A welded 59-litre tank for oil or diesel needs a bottom that also holds it down in its vehicle. The tank's walls stand on it in a rectangle of 740 by 226 mm. From the centre of that rectangle, the vehicle's floor has M10 threads 392 mm along and 80 mm across, four in all. A drain boss with an M16 thread, 44 mm across and 10 mm thick, is welded under the tank's bottom, 300 mm along on the centre line, and sits in a 48 mm wide opening in the vehicle's floor. A wall of the vehicle rises 117 mm from the centre line. Full, the tank weighs about 90 kg, and it must stay put on 55° slopes. The yearly need is 160.

On the steepest slope the full tank pulls sideways with 90 × 9.81 × sin 55° = 720 N, which is little for four M10 bolts. A flat sheet of DC01, 3 mm thick, is enough; it welds easily to walls of the same sort and needs no fold.

I let the floor itself be the mounting flange. It is 816 mm long, so 38 mm shows beyond each end wall, with room for the bolt heads and a spanner. That saves separate feet. Along the sides it stands out only 3 mm, a ledge for the weld, which makes it 232 mm wide and keeps it 1 mm off the vehicle's wall.

The bolt holes are 11 mm. Over the drain boss the hole is 22 mm, wider than the M16 thread, so the sheet's edge stays clear of the plug. Corners are rounded to 10 mm.

CAD program (CadQuery, mm):

```python
"""Tank floor."""

import cadquery as cq


def grid(xs, ys):
    return [(x, y) for y in ys for x in xs]


T3 = 3.04
CLEAR = {3: 3.4, 4: 4.5, 5: 5.5, 6: 6.6, 8: 9, 10: 11, 12: 13.5, 16: 17.5, 20: 22}
TANK = (740, 226, 380)
TANK_BOLTS = grid((-392, 392), (-80, 80))
TANK_DRAIN = (300, 0)


result = (
    cq.Workplane("XY")
    .rect(TANK[0] + 76, TANK[1] + 6)
    .extrude(T3)
    .edges("|Z")
    .fillet(10)
    .cut(cq.Workplane("XY").pushPoints(TANK_BOLTS).circle(CLEAR[10] / 2).extrude(T3))
    .cut(cq.Workplane("XY").pushPoints([TANK_DRAIN]).circle(22 / 2).extrude(T3))
)
```
